Things held in a prosthetic hand slip on its smooth palm cover. We want a grippy surface there, 300 a year.

Coordinates start on the wrist axis: X toward the fingers, Y toward the little finger, Z out of the back. The cover's palm side is a smooth curved skin:

| X | Y from, to | lowest Z |
|---|---|---|
| 19 | -34, 30.5 | -21 |
| 32 | -36, 33.5 | -20 |
| 50 | -37, 34.7 | -14.5 |
| 64 | -37, 34.7 | -12 |

Keep clear of the thumb's boot, whose opening reaches about X = 47 and Y = 2. Leave three 4.2 mm screw holes open, at (67, -17), (67, 16.2) and (8.2, 11.8), and a seam ahead of X = 68. The fingers press objects into the palm with about 140 N in all. It meets sweat, sunlight and household dirt.

An L-shaped pad covers what the thumb's opening leaves free. One leg crosses the palm below the fingers, from X = 51 to 63 and Y = -24 to 23. The other runs back to X = 22 on the little finger's side. The front edge stops 1.9 mm short of the screw holes.

EPDM grips well and withstands sunlight and sweat. The pad is moulded, because its underside has to follow a skin that curves both ways; a flat sheet would pull at its edges.

It is 1.2 mm thick all over, so the palm grows little. With about 1,000 mm² of area, 140 N presses on it with 0.14 MPa. All corners of the outline have 5 mm radii, which leaves no sharp point where peeling could start.

The model, in CadQuery:

```python
"""Palm pad."""

import math
import cadquery as cq

PALM = [
    (-1, -23.3, 23.3, -23.3, 23.3, 2, 2, 0, 0, 0),
    (4, -24, 23.5, -23.2, 23.3, 2, 2, 0, 0, 0.01),
    (11, -30.5, 26.5, -22, 22.5, 2.3, 2.1, 0, 0, 0.05),
    (19, -34, 30.5, -21, 22.5, 2.5, 2.2, 0, 0, 0.1),
    (32, -36, 33.5, -20, 23, 2.7, 2.3, 0, 0, 0.11),
    (50, -36.8, 34.7, -14.5, 23.5, 3.1, 2.3, 0, 0.1, 0.08),
    (64, -36.7, 34.7, -12, 22.8, 3.8, 2.5, 0.5, 0.5, 0.04),
    (80, -35, 34.8, -9.5, 21.3, 5.5, 2.8, 1, 1, 0.02),
]
PALM_END = (4, "flat")


def section(x, y0, y1, z0, z1, above, below, mid, ripple=0, lean=0, spans=10):
    """A rounded outline across X; a ripple raises its top over each knuckle."""
    centre, half, edges = (y0 + y1) / 2, (y1 - y0) / 2, []
    for high, power, wave, count in ((z1 - mid, above, ripple, spans), (z0 - mid, below, 0, min(spans, 14))):
        fine = []
        for k in range(401):
            turn = k * math.pi / 400
            y = centre + half * math.copysign(abs(math.cos(turn)) ** (2 / power), math.cos(turn))
            rise = math.sin(turn) ** (2 / power) if 0 < k < 400 else 0
            fine.append(cq.Vector(x, y, mid + lean * (y - centre) + high * rise - wave * rise**4 * (math.cos(y * math.tau / 17) + y / 50)))
        run = [0]
        for a, b in zip(fine, fine[1:]):
            run.append(run[-1] + (b - a).Length)
        points = [fine[0]]
        for k in range(1, count):
            s = run[-1] * k / count
            i = sum(r <= s for r in run) - 1
            points.append(fine[i] + (fine[i + 1] - fine[i]) * ((s - run[i]) / (run[i + 1] - run[i])))
        points.append(fine[-1])
        ways = [cq.Vector(0, 0, math.copysign(run[-1] / count, way * high)) for way in (1, -1)]
        edges.append(cq.Edge.makeSpline(points, tangents=ways, parameters=list(range(count + 1)), scale=False))
    return cq.Wire.assembleEdges(edges)


def blend(rows, steps, count):
    """Rows at even steps, on curves that pass through the given ones without overshoot."""
    rates = [[(v - u) / h for u, v in zip(a, b)] for a, b, h in zip(rows, rows[1:], steps)]
    slopes = [rates[0], *([2 * p * q / (p + q) if p * q > 0 else 0 for p, q in zip(a, b)] for a, b in zip(rates, rates[1:])), rates[-1]]
    out = []
    for i in range(count):
        s, k = i * sum(steps) / (count - 1), 0
        while k < len(steps) - 1 and s > steps[k]:
            s, k = s - steps[k], k + 1
        t, h = s / steps[k], steps[k]
        out.append([(1 + 2 * t) * (1 - t) ** 2 * a + t * (1 - t) ** 2 * h * p + t * t * (3 - 2 * t) * b + t * t * (t - 1) * h * q for a, b, p, q in zip(rows[k], rows[k + 1], slopes[k], slopes[k + 1])])
    return out


def laid(rows, wall=0.0, end=None, count=16):
    """The sections of a skin, or of the room a wall inside it. end: (depth, "dome" or "flat") closes the front."""
    rows = [(*r, *(2, 2, (r[3] + r[4]) / 2, 0, 0)[len(r) - 5 :]) for r in rows]
    if wall:
        near = [(rows[max(k - 1, 0)], rows[min(k + 1, len(rows) - 1)]) for k in range(len(rows))]
        rows = [(r[0], *(r[i] + wall * math.hypot(1, (b[i] - a[i]) / (b[0] - a[0])) * (1 if i % 2 else -1) for i in range(1, 5)), *r[5:]) for r, (a, b) in zip(rows, near)]
        rows[0], rows[-1] = (rows[0][0] - 0.5, *rows[0][1:]), (rows[-1][0] + (-wall if end else 0.5), *rows[-1][1:])
    if end:
        x, y0, y1, z0, z1, above, below, mid, *top = rows.pop()
        depth, y = end[0] - wall, (y0 + y1) / 2
        for f in (1, 0.99, 0.97, 0.93, 0.87, 0.8, 0.7, 0.6, 0.5, 0.4, 0.3, 0.2, 0.12):
            shrink, edge = (f, 0) if end[1] == "dome" else (1, depth * (1 - f))
            across = (y + (y0 - y) * shrink + edge, y + (y1 - y) * shrink - edge, mid + (z0 - mid) * shrink + edge, mid + (z1 - mid) * shrink - edge)
            rows.append((x - depth * (1 - math.sqrt(1 - f * f)), *across, above, below, mid, *top))
    steps = [math.hypot(b[0] - a[0], max(abs(v - u) for u, v in zip(a[1:5], b[1:5]))) for a, b in zip(rows, rows[1:])]
    return blend(rows, steps, count)


def skin(rows, wall=0.0, end=None, count=16, spans=10):
    return cq.Solid.makeLoft([section(*row, spans) for row in laid(rows, wall, end, count)])


def palm_skin(wall=0.0):
    return skin(PALM, wall, PALM_END, 40, 28)


def palm_pad_skin():
    return (
        cq.Workplane("XY")
        .workplane(offset=-6)
        .polyline([(22, 6), (51, 3), (51, -24), (63, -24), (63, 23), (22, 20)])
        .close()
        .extrude(-25)
        .edges("|Z")
        .fillet(5)
        .intersect(cq.Workplane(obj=palm_skin(-1.2)))
    )


result = palm_pad_skin().cut(cq.Workplane(obj=palm_skin()))
```
